The locker body of a parcel vehicle rests on six points, each inside a C-shaped beam of 1.21 mm aluminium sheet that is 36 mm wide, 115 high and open on one side; this part spreads the load of one mounting bolt into the beam's upright wall. From the bolt's axis, the wall's inner face is 16.8 mm away, with a 1.2 mm bend at its foot, and the open side is 18 away. An M8 blind nut, 11 mm across, is set from below through this part and 2.1 mm of other sheet, and grips 3 to 5.5 mm in all; each point carries up to 580 N, or twice that on bad paving, and 1200 parts are needed a year.

The thin lower flange of the beam would bend under a bolt, so the foot must hand its force straight to the upright wall. A U of folded 5052 does that: its base takes the nut, and the edges of its two legs are TIG welded to the wall.

Thickness is 3.04 mm. With the 2.1 mm below it the nut grips 5.2 mm, close to its limit of 5.5, so the next thicker plate would not do.

The legs are 36 mm high and 25 apart, which leaves 7 mm on each side of the nut. Each has 26 mm of edge on the wall. With throats no thicker than the wall's 1.2 mm, 1160 N gives the welds 19 MPa of shear and, on its 16.8 mm lever, 72 of bending; weld-softened 5052 yields at about 90.

The lower corner beside the wall is cut back by 2.4 mm, so the foot clears the beam's bend and sits flat. The 11.2 mm hole is drilled after welding, through a template, so that all six match the chassis.

CAD program (CadQuery, mm):

```python
"""Body foot. Stands in a bearer over a mount, and hands its load to the web, on which the edges of its legs are welded."""

import cadquery as cq

SKIN = 1.21
LUG_T = 3.04
RIVET_NUTS = {6: (9, 13, 15.5, 6.5), 8: (11, 16, 20.5, 8)}
RELIEF = 1.5
BEARER_FLANGE = 36
MOUNT_HOLE = RIVET_NUTS[8][0] + 0.2
FOOT_GAP = 25
FOOT_H = 36

web, width = BEARER_FLANGE / 2 - SKIN, FOOT_GAP + 2 * LUG_T
heel, knee = web - 2 * SKIN, 2 * LUG_T + RELIEF

channel = (
    cq.Workplane("XY", origin=(0, 0, LUG_T))
    .box(BEARER_FLANGE, FOOT_GAP, FOOT_H, centered=(True, True, False))
    .faces("<Z").edges("|X").fillet(LUG_T)
)

foot = (
    cq.Workplane("XZ")
    .polyline([(-web, 0), (heel, 0), (heel, knee), (web, knee + 2 * SKIN), (web, FOOT_H), (-web, FOOT_H)])
    .close()
    .extrude(width / 2, both=True)
    .faces("<X").edges(">Z").fillet(10)
    .faces("<Z").edges("|X").fillet(2 * LUG_T)
    .cut(channel)
    .faces("<Z").workplane(origin=(0, 0, 0)).hole(MOUNT_HOLE)
)

result = foot
```
